Over a pair of inset glass doors in a wardrobe, a cross-piece closes the opening, gives the doors something to shut against, and holds their catches and a bolt; 150 a year. From the centreline, the doors' front faces and their top edges, the 18 mm thick doors reach 374 mm out each way and want 3 mm of air above, the side walls are at 386 mm with 9 mm linings inside them that end 2.5 mm up, and a fixed 18 mm board overhead, flush with the doors' faces, has its lower edge 18 mm up. Two 25 N magnetic catches, 52 mm long, sit against the underside 75 mm out and 30 mm back, with 3 x 16 screws 20 mm to each side through 4 mm flanges, and a 6 mm bolt rises 12 mm from the left door, 25 mm left of centre and 24 mm back.

The space between the 3 mm gap and the board above leaves a bar 15 mm thick. It is mahogany, 45 mm deep and 771.6 mm long, which gives 0.4 mm of play between the walls, and it is glued up to the board.

Below it hang two lips, 12 mm high, starting 18 mm back where the doors' rear faces lie. Each door laps its lip by 9 mm. They are left out over the middle 210 mm, which clears the catches by 4 mm on each side and leaves the bolt free. They also stop 1 mm short of the linings. Bar and lips are routed from one piece, so no thin strip has to be glued on.

The bolt enters the bar by 9 mm, in a hole 8 mm wide and 10 mm deep; the extra width forgives a door that hangs slightly off. Catch pilots are 2.1 mm in diameter and 13 mm deep, 2 mm short of the top.

The part in CadQuery (millimetres):

```python
"""Head. z = 0 is the bar's underside, 3 mm above the doors' top edges."""

import cadquery as cq

CENTRE_BAY = 754
PLY = 18
END_PLAY, PANEL_PLAY = 0.4, 1  # taken off sawn pieces and thin panels that go between two others
GAP = 3
POST_BACK = 45
POST_LIP = 9
DOOR_STOP, STOP_CLEAR = 12, 4  # the lip that a door shuts against, and its distance from locks and catches
SILL = 15
POST_X = CENTRE_BAY / 2
WALL_X = POST_X + POST_LIP
SIDES = (-1, 1)
PLATE = 2  # thickness of the strike plate on the door's back, which the catch meets
CATCH = 52
CATCH_DEEP = 20
CATCH_X = 75
SHOOT, SHOOT_X, SHOOT_AXIS, SHOOT_ROD = 12, -25, 6, 6  # slide bolts
PILOT = 2.1
FIX_LENGTH, FIX_THROUGH = 16, 4
CATCH_HOLES = (-20, 20)

result = cq.Workplane("XY").box(2 * WALL_X - END_PLAY, POST_BACK, SILL, centered=(True, False, False))

# a lip between the jambs for the doors to shut against, left out at the gap
lip_start = CATCH_X + CATCH / 2 + STOP_CLEAR
lip_end = POST_X - PANEL_PLAY
lips = (
    cq.Workplane("XY")
    .pushPoints([(s * (lip_start + lip_end) / 2, (PLY + POST_BACK) / 2) for s in SIDES])
    .rect(lip_end - lip_start, POST_BACK - PLY)
    .extrude(-DOOR_STOP)
)
result = result.union(lips)

shoot_hole = (
    cq.Workplane("XY")
    .center(SHOOT_X, PLY + SHOOT_AXIS)
    .circle((SHOOT_ROD + 2) / 2)
    .extrude(SHOOT - GAP + 1)
)
pilots = (
    cq.Workplane("XY")
    .pushPoints([(s * CATCH_X + x, PLY + PLATE + CATCH_DEEP / 2) for s in SIDES for x in CATCH_HOLES])
    .circle(PILOT / 2)
    .extrude(FIX_LENGTH - FIX_THROUGH + 1)
)
result = result.cut(shoot_hole).cut(pilots)
```
